- One shaft carries rotor, brake hub and resolver of a 100 W servo motor and drives a reducer.
- Datum: tail end, distances in mm.
- Resolver rotor: 8 mm bore, −0.5 to 13.5, with a flat 3.5 from the axis that ends at 8.5, held by an M4 end screw.
- Rear bearing: 10 bore, 17 to 23. It is pressed on from the tail, and the press may start only in the last 7 mm.
- Brake hub: 12 bore, 23.3 to 36, on a 3 × 3 × 8 key.
- Rotor core and its end rings: 14.1 bore in the core and 14 in the rings, 39.5 to 57.5, on an equal key in line with the flat.
- Front bearing: 12 bore, 65.5 to 73.5, then a DIN 471 ring.
- Output: 12 h6, ending at 87.5, three M2.5 threads on a 7 circle. A rubber lip runs on it near 80.
- Loads: 68 N across and 58 N along at the output end, 0.95 N m peak, 5,000 rpm.
- Yearly need: 20,000.

The diameters rise from both ends to a 16 mm shoulder, so bearings, hub and rotor each go on from their own end and stop at a step. The front bearing's shoulder is at 65.5 mm.

Strength does not set the sizes. The undercut beside the front bearing is 11.5 mm across and sees 25 N × 46 mm, or under 8 MPa. The rubber lip needs a hard, smooth track, so the shaft is 42CrMo4, turned with stock, hardened there and ground between centres. Undercuts 1 mm wide and 0.25 mm deep give the grinding wheel its run-out.

Bearing seats are 10.004 and 12.005 mm for a light press. The hub seat is 11.98 mm, a slip fit. The rear seat starts with a 3.3 mm taper, so the press begins 6.2 mm short of home.

Both keyways and the tail flat face the same way, which clocks the resolver to the rotor. Keyways are 1.8 mm deep.

CAD program (CadQuery, mm):

```python
"""Shaft. Its tail end lies on z = 0. The Z_ values, and the heights in SHAFT_STEPS and KEYS, count from the motor's rear face, 6.5 below the tail end."""

from math import cos, radians, sin, tan
import cadquery as cq

COVER_H, REAR_L, BAND_L, FRONT_L = 19, 32, 8, 21
Z_REAR = COVER_H
Z_BAND = Z_REAR + REAR_L
Z_FRONT = Z_BAND + BAND_L
Z_FLANGE = Z_FRONT + FRONT_L
LEAD_IN = 0.3
PITCH = {2: 0.4, 2.5: 0.45, 3: 0.5, 4: 0.7}  # ISO metric coarse
LIP_Z = 3
UNDERCUT_W, UNDERCUT_H = 1, 0.25  # at the shaft's shoulders
FRONT_BEARING, REAR_BEARING = (12, 28, 8, 17.1), (10, 22, 6, 13.8)
WAVE_GAP = 1
SHIM_T = 0.5
Z_FRONT_BEARING = Z_FLANGE - FRONT_BEARING[2]
Z_REAR_BEARING = Z_REAR + LIP_Z + SHIM_T + WAVE_GAP
SHEET_T, END_SHEETS = 0.5, 4  # stator and rotor are stacked to height, within half a sheet
STACK_L = BAND_L + 2 * END_SHEETS * SHEET_T
Z_STACK = Z_BAND - END_SHEETS * SHEET_T
RING_T = 3
KEY_W = 3
KEY_L = 8
KEY_SINK = 1.8
BRAKE_HUB_L = 12.7
Z_BRAKE_HUB = Z_REAR_BEARING + REAR_BEARING[2] + 0.3  # the bearing's inner ring keeps the hub captive
RESOLVER_ROTOR_L = 14
Z_RESOLVER_ROTOR = 6
SHAFT_D = 12
TIP = 14
TIP_CHAMFER = 0.6
END_CIRCLE, END_THREAD, END_DRILL, CENTRE_HOLE = 7, 5.5, 7, 2.8  # three M2.5 holes
Z_TAIL, TAIL_CENTRE, TAIL_THREAD, TAIL_DRILL = 6.5, 5, 8.5, 11
TAIL_FLAT, TAIL_FLAT_L = 3.5, 9  # clocks the resolver's rotor to the magnets
CLIP_T, CLIP_GROOVE_D, CLIP_GROOVE_W = 1, 11.5, 1.1  # DIN 471
HUB_BORE, RING_BORE, TAIL_D, SHOULDER_D = 12, 14, 8, 16
SHAFT_L = Z_FLANGE + TIP - Z_TAIL
SHAFT_STEPS = [  # diameter with its fit, the height of the shoulder at which it ends, and the length of its lead-in
    (TAIL_D - 0.02, Z_RESOLVER_ROTOR + RESOLVER_ROTOR_L, LEAD_IN),
    (REAR_BEARING[0] + 0.004, Z_REAR_BEARING + REAR_BEARING[2], 3.3),  # k5; the press begins only when the hub is through the friction disc
    (HUB_BORE - 0.02, Z_BRAKE_HUB + BRAKE_HUB_L, LEAD_IN),
    (RING_BORE + 0.05, Z_STACK + STACK_L + RING_T, LEAD_IN),
]
FRONT_SEAT_D, OUTPUT_D = FRONT_BEARING[0] + 0.005, SHAFT_D - 0.01  # k5 and h6
KEYS = [(HUB_BORE, Z_BRAKE_HUB + 7.2), (RING_BORE, Z_STACK + STACK_L / 2)]  # seat and height


def polar(radius, angle):
    return radius * cos(radians(angle)), radius * sin(radians(angle))


def ring_of(diameter, count, first=0):
    return [polar(diameter / 2, first + 360 * k / count) for k in range(count)]


END_HOLES = ring_of(END_CIRCLE, 3)


def half_section(points):
    """A section for revolving about z, from (radius, height) pairs."""
    return cq.Workplane("XZ").polyline(points).close()


def tapped(d, thread, drilled):
    """A blind tapped hole under z = 0, with its countersink and the drill's point."""
    core = (d - PITCH[d]) / 2
    return half_section([(0, 0), (d / 2 + 0.1, 0), (d / 2, -0.1), (d / 2, -thread), (core, -thread), (core, -drilled),
                         (0, -drilled - core / tan(radians(70)))]).revolve(360, (0, 0, 0), (0, 1, 0))


def shaft_undercuts():
    """Diameter at the bottom, lower edge and width of each groove, measured from the tail."""
    grooves = [(d - 2 * UNDERCUT_H, z - UNDERCUT_W, UNDERCUT_W) for d, z, lead in SHAFT_STEPS]
    grooves += [(FRONT_SEAT_D - 2 * UNDERCUT_H, Z_FRONT_BEARING, UNDERCUT_W), (CLIP_GROOVE_D, Z_FLANGE + CLIP_T - CLIP_GROOVE_W, CLIP_GROOVE_W)]
    return [(d, z - Z_TAIL, width) for d, z, width in grooves]


points, start = [(0, TAIL_CENTRE / 2 / tan(radians(30))), (TAIL_CENTRE / 2, 0)], 0
for d, end, lead in [*SHAFT_STEPS, (SHOULDER_D, Z_FRONT_BEARING, LEAD_IN)]:
    points += [(d / 2 - LEAD_IN, start), (d / 2, start + lead), (d / 2, end - Z_TAIL)]
    start = end - Z_TAIL
clip = Z_FLANGE + CLIP_T / 2 - Z_TAIL
points += [(FRONT_SEAT_D / 2, start), (FRONT_SEAT_D / 2, clip), (OUTPUT_D / 2, clip), (OUTPUT_D / 2, SHAFT_L - TIP_CHAMFER),
           (OUTPUT_D / 2 - TIP_CHAMFER, SHAFT_L), (CENTRE_HOLE / 2, SHAFT_L), (0, SHAFT_L - CENTRE_HOLE / 2 / tan(radians(30)))]
shaft = half_section(points).revolve(360, (0, 0, 0), (0, 1, 0))
for d, z, width in shaft_undercuts():
    groove = half_section([(d / 2, z), (d / 2 + 1, z), (d / 2 + 1, z + width), (d / 2, z + width)])
    shaft = shaft.cut(groove.revolve(360, (0, 0, 0), (0, 1, 0)))
for d, z in KEYS:
    keyway = cq.Workplane("YZ", origin=(d / 2 - KEY_SINK, 0, z - Z_TAIL)).slot2D(KEY_L, KEY_W, 90).extrude(KEY_W)
    shaft = shaft.cut(keyway)
shaft = shaft.cut(
    cq.Workplane("XY", origin=(TAIL_FLAT, 0, 0)).box(TAIL_D, TAIL_D, TAIL_FLAT_L, centered=(False, True, False))
)
end_hole = tapped(2.5, END_THREAD, END_DRILL)
for x, y in END_HOLES:
    shaft = shaft.cut(end_hole.translate((x, y, SHAFT_L)))
shaft = shaft.cut(tapped(4, TAIL_THREAD, TAIL_DRILL).rotate((0, 0, 0), (1, 0, 0), 180))

result = shaft
```
